End plate of an 80 mm square servo motor, with the encoder behind it. Zero is the frame's rear face, and positive is backwards. Places (x, y) are from the axis, seen from behind: x to the right, y up. 3,000 a year.

- Centres in the frame's 73.9 mm bore.
- Carries a ball bearing, 35 mm outside, from -13 to -2, with 1.7 mm behind it for a spring washer. A 12 mm shaft passes through.
- Takes four M4 tie screws from the front at (22, 34.5) and each quarter turn; their ends reach 6.5.
- Encoder: a spring plate 63 mm across, seated at 5 on two M3, 27.5 mm either side of the axis.
- Encoder cover: joint at 8, four M3 at (-19, 34.5) and each quarter turn. Its outline follows the frame, with a hood on top, 59 mm above the axis and from 8.5 to 26.5 mm to the right.
- An earth tag is screwed to the front, 27.5 mm from the axis.
- A 5 mm key must pass from behind to four screws on a 90 mm circle.

Spigot, bearing boss, encoder recess and hood outline differ in every direction, so a die casting in A380 saves most of the cutting at this volume. Machining is left to the joints, the spigot, the bearing seat and the screw holes.

The plate is 8 mm thick, which gives the tie screws 6.5 mm of thread. The bearing sits in a boss that reaches 13 mm forward into the motor, with a 3.5 mm wall. Its seat is 12.7 mm deep, for bearing and spring washer, and ends in a floor 2.8 mm thick with a 14 mm hole for the shaft.

Behind that floor a round recess of 66 mm takes the encoder plate with 1.5 mm to spare all round. Two pads raise the plate to its seat, so it can flex between them. A third pad gives the earth screw its thread.

The spigot is 73.87 mm across and 3 mm long, and hollow inside to keep its wall near 3 mm. Lugs fill the corners, and each has a 6.5 mm hole for the key.

The part in CadQuery (millimetres):

```python
"""Rear shield. Z runs backwards along the motor's axis, and the frame's rear face lies at z = 268; seen from behind, X points right and Y up."""

import math
import cadquery as cq

STOCK = 0.5  # on faces that are machined
WALL_DRAFT = 1
BOSS_DRAFT = 3
LEAD_IN = 0.5
BOSS_WALL = 3.5  # round a bearing


def polar(r, degrees, about=(0, 0)):
    return (about[0] + r * math.cos(math.radians(degrees)), about[1] + r * math.sin(math.radians(degrees)))


def bearing_of(a, b):
    return math.degrees(math.atan2(b[1] - a[1], b[0] - a[0]))


def slope(degrees):
    return math.tan(math.radians(degrees))


BEARINGS = {"6001": (12, 28, 8), "6201": (12, 32, 10), "6202": (15, 35, 11), "6005": (25, 47, 12), "6204": (20, 47, 14), "3006": (30, 55, 19), "16006": (30, 55, 9)}
MOTOR_SIDE = 80
MOTOR_SCREW_CIRCLE = 90
FRAME = (194, 268)
SHIELD_BACK = 276
GROOVE_EDGE = 26.5  # the frame's four corner grooves
LUG_SIDE, LUG_R, KEY_HOLE_D = 75, 6, 6.5
CAP_SCREW_AT = (-19, 34.5)
STATOR_D = 74
FRAME_BORE_D = STATOR_D - 0.1
REGISTER_D, REGISTER_L, REGISTER_WALL = FRAME_BORE_D - 0.03, 3, 3
REAR_BEARING_Z = 255
WAVE_H = 1.7
REAR_FLOOR_Z = 270.5
REAR_HOLE_D = 14
TIE_AT = (22, 34.5)
TIE_THREAD = 4
ENCODER_ROOM_R = 33
PLATE_Z = 273
PLATE_SCREW_R = 27.5
PLATE_PAD_R = 3.5
HOOD_X = 17.5
HOOD_TOP = 59
MOTOR_SCREWS = [polar(MOTOR_SCREW_CIRCLE / 2, 45 + 90 * k) for k in range(4)]
TIE_SCREWS = [polar(math.hypot(*TIE_AT), bearing_of((0, 0), TIE_AT) + 90 * k) for k in range(4)]
CAP_SCREWS = [polar(math.hypot(*CAP_SCREW_AT), bearing_of((0, 0), CAP_SCREW_AT) + 90 * k) for k in range(4)]
EARTH_SCREW = polar(PLATE_SCREW_R, 135)
PLATE_SCREWS = [polar(PLATE_SCREW_R, a) for a in (0, 180)]


def level(z):
    return cq.Workplane("XY", origin=(0, 0, z))


def turned(points):
    """A half section (radius, z), revolved about Z."""
    return cq.Workplane("XZ").polyline(points).close().revolve(360, (0, 0, 0), (0, 1, 0))


def boss(r, z_top, z_root, at=(0, 0), draft=BOSS_DRAFT):
    """A drafted round boss, or core, of radius r at its free end."""
    length = abs(z_root - z_top)
    return cq.Solid.makeCone(r, r + length * slope(draft), length, cq.Vector(*at, z_top), cq.Vector(0, 0, z_root - z_top))


def drafted(outline, z_from, z_to, angle=WALL_DRAFT):
    """A sketch extruded upwards from one level to another, its sides leaning in by the draft."""
    return level(z_from).placeSketch(outline).extrude(z_to - z_from, taper=angle)


def hood_outline():
    """The frame's upright bar between the corner grooves, with the hood on top."""
    side, left, right = MOTOR_SIDE / 2, 2 * HOOD_X - GROOVE_EDGE, GROOVE_EDGE
    points = [(-right, -side), (right, -side), (right, HOOD_TOP), (left, HOOD_TOP), (left, side), (-right, side), (-right, -side)]
    corners = cq.selectors.BoxSelector((-side - 1, -side - 1, -1), (side + 1, side + 1, 1))
    return cq.Sketch().polygon(points).vertices(">Y").fillet(5).reset().vertices(corners).fillet(1.2).reset()


def rear_shield_casting():
    front, seat_r = FRAME[1] - STOCK, BEARINGS["6202"][1] / 2
    crossbar = cq.Sketch().rect(MOTOR_SIDE, 2 * GROOVE_EDGE).vertices().fillet(1.2).reset()
    lugs = cq.Sketch().rect(LUG_SIDE, LUG_SIDE).vertices().fillet(LUG_R).reset()
    casting = (
        drafted(lugs, front, SHIELD_BACK)
        .union(drafted(crossbar, front, SHIELD_BACK))
        .union(drafted(hood_outline(), front, SHIELD_BACK))
        .union(boss(STATOR_D / 2 + STOCK, FRAME[1] - REGISTER_L - STOCK, FRAME[1]))
        .cut(boss(STATOR_D / 2 - REGISTER_WALL, front, FRAME[1] - REGISTER_L - 1))
        .union(boss(seat_r + BOSS_WALL, REAR_BEARING_Z, FRAME[1]))
        .cut(boss(ENCODER_ROOM_R, REAR_FLOOR_Z, SHIELD_BACK + 1))
    )
    for at in PLATE_SCREWS:
        casting = casting.union(boss(PLATE_PAD_R, PLATE_Z, REAR_FLOOR_Z - 1, at))
    casting = casting.union(boss(PLATE_PAD_R, PLATE_Z - 1, REAR_FLOOR_Z - 1, EARTH_SCREW))
    return casting.cut(boss(REAR_HOLE_D / 2, REAR_FLOOR_Z, REAR_BEARING_Z + 10))


(_, seat_d, width), register, top, reach = BEARINGS["6202"], REGISTER_D / 2, FRAME[1] - REGISTER_L, MOTOR_SIDE
seat_floor = REAR_BEARING_Z + width + WAVE_H
shield = (
    rear_shield_casting()
    .cut(turned([(register - 5, top), (register - LEAD_IN, top), (register, top + LEAD_IN), (register, FRAME[1]), (reach, FRAME[1]), (reach, top - 2), (register - 5, top - 2)]))
    .cut(turned([(0, REAR_BEARING_Z), (seat_d / 2 + LEAD_IN, REAR_BEARING_Z), (seat_d / 2, REAR_BEARING_Z + LEAD_IN), (seat_d / 2, seat_floor), (0, seat_floor)]))
)
# a key reaches the flange screws through the lugs
for places, d in ((MOTOR_SCREWS, KEY_HOLE_D), (TIE_SCREWS, TIE_THREAD), ([*CAP_SCREWS, *PLATE_SCREWS, EARTH_SCREW], 3)):
    shield = shield.copyWorkplane(level(SHIELD_BACK)).pushPoints(places).hole(d, SHIELD_BACK - FRAME[1] + 1)

result = shield
```
